- Part of a push-pull link between a servo lever and a helicopter's swashplate.
- A rod end screws into each end: M6 right-hand male thread, 36 mm from ball centre to the stud's tip, locked by a nut 10 mm across flats and 3 mm thick.
- Nominal distance between ball centres: 105 mm, with this part's ends 25 mm from the balls. Rigging needs a few millimetres of adjustment.
- Force: 1.0 kN steady and 2.0 kN peak, reversing with every control move.
- Out in damp air beside the gearbox, with no upkeep.
- 200 each year.

Taking 25 mm off each end of 105 leaves a barrel 55 mm long. Each stud then reaches 11 mm into it. I tap both ends 16 mm deep, so a rod end can also go in up to 5 mm further when the link is set.

The diameter is 11 mm, enough to seat the 10 mm lock nut. Round the thread that leaves 67 mm² of metal, or 30 MPa at the 2.0 kN peak. About 14 mm stays solid between the two drilled holes.

It is turned from bright bar in 303 stainless, which cuts freely and needs no plating that could clog the threads. Both ends are square to the axis, so the nuts lock flat, and they carry a 0.5 mm chamfer.

CAD program (CadQuery, mm):

```python
"""Link barrel."""

import cadquery as cq

EYE_NUT = 25
BARREL_D = 11
SHORT_LINK = 105
PITCH = {3: 0.5, 4: 0.7, 5: 0.8, 6: 1, 8: 1.25, 10: 1.5, 12: 1.75, 14: 2, 16: 2}


def tapped(z, size, depth):
    """Blind tapped holes, drilled three pitches deeper."""
    core, floor = round(size - PITCH[size], 1), -depth - 3 * PITCH[size]
    tool = (
        cq.Workplane("XZ", origin=(0, 0, z))
        .polyline([
            (0, 0),
            (size / 2, 0),
            (size / 2, -depth),
            (core / 2, -depth),
            (core / 2, floor),
            (0, floor - 0.3 * core),
        ])
        .close()
        .revolve(360, (0, 0, 0), (0, 1, 0))
    )
    return tool.union(tool.mirror("XY"))


link = SHORT_LINK

half = link / 2 - EYE_NUT
barrel = (
    cq.Workplane("XY")
    .circle(BARREL_D / 2)
    .extrude(half, both=True)
    .faces("<Z or >Z")
    .edges()
    .chamfer(0.5)
)

result = barrel.cut(tapped(half, 6, 16))
```
